Between the two planetary stages of a small gearbox, one part collects the first stage's torque and turns the second stage's sun gear. Datum: the face over the first planets, and the axis; sizes in mm.

- Three planets below, 13.4 across, on 2 × 6 pins at radius 10.5 (0°, 120°, 240°). With washers they need 3.8.
- A plate at −3.8, 1.5 thick, holds the pins' lower ends, which enter it by 1. M2 × 5 countersunk screws hold it at radius 11.75 (60°, 180°, 300°).
- Second sun: square stem 5.03 across flats, 6.6 over corners, 3.7 long, pressed in from above.
- Fixed ring round it all: bore 32.7.
- Another plate turns above, from 2.3 up, with a bore of 17.2. The carrier may rise 0.4 and must not touch it.
- 0.15 N·m at peak, about 310 rpm, greased.
- 100 a year.

Each pin takes only 0.15 / 3 / 0.0105 = 4.8 N, so height decides the shape. The disc is 1.7 mm thick, which still leaves 0.2 mm under the plate above when the carrier has risen by 0.4 mm.

That is too thin to grip a 3.7 mm stem. A boss 10 mm across therefore rises through the upper plate's bore and holds the square over its full length, with about 1.5 mm of wall at the corners.

It is turned from 6061 bar; the pillars and pin seats are milled in one set-up and the square is broached. The disc is 29.6 mm across and clears the ring by 1.5 mm all round. Three pillars, 5.5 mm thick, reach down between the planets and are tapped right through the disc, so that the tap can run out. The pin seats are 1.2 mm deep and narrow to 1.5 mm, so no pin can climb out.

The part in OpenSCAD (millimetres):

```openscad
// First carrier. z = 0 is the face over the planets.

$fn = 96;

LEAD_IN = 0.3;
EDGE = 0.2;  // edge break on machined pieces
THREAD_MOUTH = 0.1;
MODULE = 0.5;
SUN_TEETH = 17;
PLANET_TEETH = 25;
PLANETS = 3;
ORBIT = MODULE * (SUN_TEETH + PLANET_TEETH) / 2;
FACE_1 = 3;
PIN_HOLE = 2.03;
PIN_1_L = 6;
WASHER_T = 0.3;
END_FLOAT = 0.2;
SQUARE = 5;
CARRIER_D = 29.6;
CARRIER_T = 1.7;
CARRIER_BOSS_D = 10;
CARRIER_BOSS_H = 2;
PILLAR_D = 5.5;
PILLAR_CIRCLE = 23.5;
PILLAR_1_H = FACE_1 + 2 * WASHER_T + END_FLOAT;
// the seats are stepped, so that each pin is trapped at both ends
PIN_DRILL = 1.5;
PIN_SEAT_L = 1.1;
PIN_END_PLAY = 0.1;
PIN_1_SEAT_L = PIN_1_L + PIN_END_PLAY - PILLAR_1_H - PIN_SEAT_L;
M2 = 2;
SUN_2_SQUARE_L = CARRIER_T + CARRIER_BOSS_H;
PLANET_ANGLES = [for (k = [0 : PLANETS - 1]) k * 360 / PLANETS];
eps = 0.01;

module at_pins() {
    for (a = PLANET_ANGLES)
        rotate([0, 0, a]) translate([ORBIT, 0, 0]) children();
}

module at_pillars() {
    for (a = PLANET_ANGLES)
        rotate([0, 0, a + 180 / PLANETS]) translate([PILLAR_CIRCLE / 2, 0, 0]) children();
}

// A disc on z = 0 with its top edge broken.
module disc(d, h) {
    rotate_extrude()
        polygon([[0, 0], [d / 2, 0], [d / 2, h - EDGE], [d / 2 - EDGE, h], [0, h]]);
}

// A hole that goes up from z = 0, with a 90 degree countersink at its mouth.
module countersunk_hole(d, sink, depth) {
    translate([0, 0, -eps]) {
        cylinder(d = d, h = depth + eps);
        cylinder(r1 = d / 2 + sink + eps, r2 = d / 2, h = sink + eps);
    }
}

difference() {
    union() {
        disc(CARRIER_D, CARRIER_T);
        disc(CARRIER_BOSS_D, SUN_2_SQUARE_L);
        at_pillars()
            translate([0, 0, -PILLAR_1_H]) cylinder(d = PILLAR_D, h = PILLAR_1_H + eps);
    }
    translate([-SQUARE / 2, -SQUARE / 2, -eps])
        cube([SQUARE, SQUARE, SUN_2_SQUARE_L + 2 * eps]);
    at_pins() {
        countersunk_hole(PIN_HOLE, LEAD_IN, PIN_1_SEAT_L);
        translate([0, 0, -eps]) cylinder(d = PIN_DRILL, h = CARRIER_T + 2 * eps);
    }
    at_pillars()
        translate([0, 0, -PILLAR_1_H])
            countersunk_hole(M2, THREAD_MOUTH, PILLAR_1_H + CARRIER_T + eps);
}
```
